In a servo's gear train, this wheel takes the drive from a small pinion and passes it to another that is pressed into it. z in mm from the servo's underside.
- Driver: 11 teeth, module 0.3, 20°, shift +0.4, at 9 mm centres, teeth at z 24.5 to 26.15. The ratio is 49:11.
- Output: a hardened pinion with a ⌀4.03 stub from z 28.25 up to a shoulder at z 29.6.
- A fixed hood, ⌀8.2, stands on the wheel's own axis up to z 28.1, with a bush to z 28.2.
- Neighbours: a wheel below with its top at z 24.5; a ⌀6.8 pinion 9 mm away from z 26.2 up; a wheel above from z 29.85.
- Load 0.28 N·m at stall, about 43 N at the teeth; 956 rpm, greased.
- 20,000 a year.

The teeth must run low down, but the pinion joins above the hood. That makes the wheel a bell: 49 teeth on a 1.2 mm rim at the bottom, a plain hub over the hood, and a 1.2 mm top bored for the stub.

The hub is 10.6 outside and 8.6 inside. That leaves about 0.2 to the hood and 0.3 to the pinion beside it, with a 1 mm wall between.

Over 1.2 mm of face, 43 N puts some 360 MPa in the tooth roots, which is too much for repeated loads on aluminium. I use 42CrMo4 bar that is already quenched and tempered. It is turned, reamed and hobbed with no heat treatment afterwards, so the thin bell can't distort and the fine teeth stay tough.

The shift of −0.4 matches the driver's +0.4 at 9 mm centres. The ⌀4 bore grips the stub by 0.03.

CAD program (build123d, mm):

```python
"""Second wheel. Its toothed underside is at z = 0 here, which is z 24.75 in the servo."""

import math
from collections import namedtuple
from build123d import *

Gear = namedtuple("Gear", "module teeth shift backlash topping", defaults=[0])
WHEEL_2 = Gear(0.3, 49, -0.4, 0.03)
PRESSURE_ANGLE = 20
BREAK = 0.1  # chamfer on the small turned pieces
WHEEL_2_BORE = 4
WHEEL_2_W = 1.2
BELL_D, BELL_BORE, BELL_H, BELL_TOP = 10.6, 8.6, 4.85, 1.2
ABOVE = (Align.CENTER, Align.CENTER, Align.MIN)


def tip_d(gear):
    return gear.module * (gear.teeth + 2 + 2 * gear.shift - 2 * gear.topping)


def root_d(gear):
    return gear.module * (gear.teeth - 2.5 + 2 * gear.shift)


def toothed(gear):
    """The outline of an involute gear with round roots, a tooth on +x."""
    alpha = math.radians(PRESSURE_ANGLE)
    base, root, tip = gear.module * gear.teeth / 2 * math.cos(alpha), root_d(gear) / 2, tip_d(gear) / 2
    start, pitch = max(base, root + gear.module / 2), 2 * math.pi / gear.teeth

    def half(r):
        roll = math.acos(min(base / r, 1))
        return (math.pi / 2 + 2 * gear.shift * math.tan(alpha) - gear.backlash / gear.module) / gear.teeth + math.tan(alpha) - alpha - math.tan(roll) + roll

    def at(r, angle):
        return r * math.cos(angle), r * math.sin(angle)

    with BuildSketch(mode=Mode.PRIVATE) as outline:
        with BuildLine():
            for k in range(gear.teeth):
                a = k * pitch
                for side in (-1, 1):
                    ThreePointArc(*[at(r, a + side * half(r)) for r in (start, (start + tip) / 2, tip)])
                ThreePointArc(at(tip, a - half(tip)), at(tip, a), at(tip, a + half(tip)))
                ThreePointArc(at(start, a + half(start)), at(root, a + pitch / 2), at(start, a + pitch - half(start)))
        make_face()
    return outline.sketch


with BuildPart() as wheel:
    extrude(toothed(WHEEL_2), amount=WHEEL_2_W)
    # The bell covers the fixed hood
    Cylinder(BELL_D / 2, BELL_H, align=ABOVE)
    chamfer(wheel.edges().group_by(Axis.Z)[-1], 0.3)
    Cylinder(BELL_BORE / 2, BELL_H - BELL_TOP, align=ABOVE, mode=Mode.SUBTRACT)
    with Locations((0, 0, BELL_H)):
        CounterSinkHole(WHEEL_2_BORE / 2, WHEEL_2_BORE / 2 + BREAK, BELL_H, 90)

result = wheel.part
```
